Two M4 cap screws hold a torch clamp to an earthed aluminium block. The clamp may take on the welding voltage, 100 V at most, so the screws must not touch the block. Design what goes around each screw.

The block has a 6.1 mm hole for each screw, with a pocket of 10.2 mm, 7.5 mm deep. Between the pocket's floor and the far face are 4.5 mm of metal. An insulating sheet lies on that far face, then comes the clamp. The screw's head is 7 mm across and 4 mm high, and it must end below the pocket's rim.

The screw is tightened to about 1,500 N and should stay tight next to a hot torch. Two per machine, 600 a year.

Most plastics would creep under a tightened screw near a torch, and the joint would go slack. Phenolic laminate keeps its shape when warm, and it turns well from rod at this number.

The flange is 10 mm across and 2 mm thick. Under the bare head, 1,500 N spread over 24.6 mm² would press with 61 N/mm², but most of that ring lies over the 6.1 mm hole, where the neck hangs free. Only 9.3 mm² have metal below them, and there the pressure can near 162 N/mm². Phenolic rod crushes at roughly 100 to 150 N/mm², so with the bare head the flange may give way and the joint go slack. Each screw therefore gets a steel washer under its head, ISO 7092 M4, 8 mm across and 0.5 mm thick. Then 21 mm² over metal take the force at 71 N/mm², which the laminate bears. The washer stays 1.1 mm off the pocket's wall, and with the 4 mm head on it, 1 mm of the pocket's depth stays free. An M4x14 screw still reaches 5 mm into the clamp, through a 2 mm sheet.

The neck is 5.9 mm across with a 4.2 mm bore, so 0.85 mm of material keeps the thread off the hole. That is thin, but it only separates and carries no load. It is 4.2 mm long in 4.5 mm of metal. If it were longer than the hole, it would meet the sheet and take the screw's force instead of the flange.

CAD program (CadQuery, mm):

```python
"""Insulating bush."""

import cadquery as cq

SWIVEL_T = 12
INSULATOR_D = 10
INSULATOR_SLEEVE = 6
INSULATOR_BORE = 4.2
INSULATOR_SEAT = 7.5

bush = (
    cq.Workplane("XY")
    .circle(INSULATOR_D / 2)
    .extrude(-2)  # a bought steel washer, 8 x 0.5, lies between this flange and the screw's head
    .union(
        cq.Workplane("XY")
        .circle((INSULATOR_SLEEVE - 0.1) / 2)
        .extrude(SWIVEL_T - INSULATOR_SEAT - 0.3)
    )
    .cut(
        cq.Workplane("XY", origin=(0, 0, -2))
        .circle(INSULATOR_BORE / 2)
        .extrude(SWIVEL_T + 2)
    )
)

result = bush
```
